Drone arms plug into sockets with a little play, and a hand screw from below must jack each arm's tail upward and pin it. Measured down from the flat seat under the tail, which has a 4 mm hole, a free-running M8 thread insert lies from 8 to 20 mm, inside a thread whose core is 10.2 mm; screw and insert go in together from below. The hub of a 40 mm star knob begins at 22 mm, with a 6 mm bore, 14 mm deep, and a 2.5 mm cross hole 7 mm further down. By hand it gets 4 N m, which gives 2.5 kN, and in flight up to 4.2 kN presses on it. To free the arm its tip must sink 1 mm below the seat, and it must never fall out; 160 a year, outdoors.

The upper end does three jobs. A 10 mm pad, 3 mm thick, presses on the seat. A 3.8 mm dog, 2.5 mm long, stands in the seat's hole and pins the arm lengthwise. And since the pad is wider than M8, it meets the insert after 5 mm of travel, so the screw frees the arm but can't drop out. At 10 mm the pad still passes the 10.2 mm core when it goes in with its insert.

Behind the pad a 2 mm long neck of 6.2 mm lets the thread run out. It is the weakest section under the thrust: 4.2 kN on 30 mm² is 140 MPa, little for tempered 42CrMo4. The M8 thread is 17 mm long. It fills the 12 mm insert when tight, and 10 mm of it when the screw is right down.

Below it a 6 mm stub, 13 mm long, takes the knob, with a reamed hole for its cross pin. The hole leaves less metal than the neck has, but only the knob's 4 N m passes there: about 150 MPa in shear, which this steel bears easily too. The screw is turned from bar and nickelled against rust.

The model, in build123d:

```python
"""Lock screw. Its pad, at z = 0, jacks the arm's tail up in its socket, and its dog stands in the tail's hole."""

from build123d import *

LEAD_IN = 0.5
PEG_PLAY = 0.1  # all round the dog in its hole
BOSS_Z = -41  # the insert's lower end; this, LOCK_Z and KNOB_Z are heights from the arm's axis
LOCK_Z = -21  # the seat under the tail, which is z = 0 in the model
LOCK_SCREW = 8
DOG_HOLE = 4  # in the seat
LOCK_DOG, LOCK_PAD, LOCK_RELIEF, LOCK_STUB = (DOG_HOLE - 2 * PEG_PLAY, 2.5), (10, 3), (6.2, 2), (6, 13)  # diameter and length; the pad passes the core of the thread round the insert
KNOB_Z = BOSS_Z - 2
KNOB_PIN = (2.5, 7)
UP = (Align.CENTER, Align.CENTER, Align.MIN)
DOWN = (Align.CENTER, Align.CENTER, Align.MAX)

end = KNOB_Z - LOCK_Z
with BuildPart() as screw:
    Cylinder(LOCK_DOG[0] / 2, LOCK_DOG[1], align=UP)
    chamfer(screw.edges().sort_by(Axis.Z)[-1], LEAD_IN)
    Cylinder(LOCK_PAD[0] / 2, LOCK_PAD[1], align=DOWN)
    Cylinder(LOCK_RELIEF[0] / 2, -end, align=DOWN)
    with Locations((0, 0, end)):
        Cylinder(LOCK_SCREW / 2, -end - LOCK_PAD[1] - LOCK_RELIEF[1], align=UP)
        chamfer(screw.edges().sort_by(Axis.Z)[0], LEAD_IN)
        Cylinder(LOCK_STUB[0] / 2 - 0.02, LOCK_STUB[1], align=DOWN)
    chamfer(screw.edges().sort_by(Axis.Z)[0], LEAD_IN)
    with Locations((0, 0, end - KNOB_PIN[1])):
        Cylinder(KNOB_PIN[0] / 2, LOCK_SCREW, rotation=(0, 90, 0), mode=Mode.SUBTRACT)

result = screw.part
```
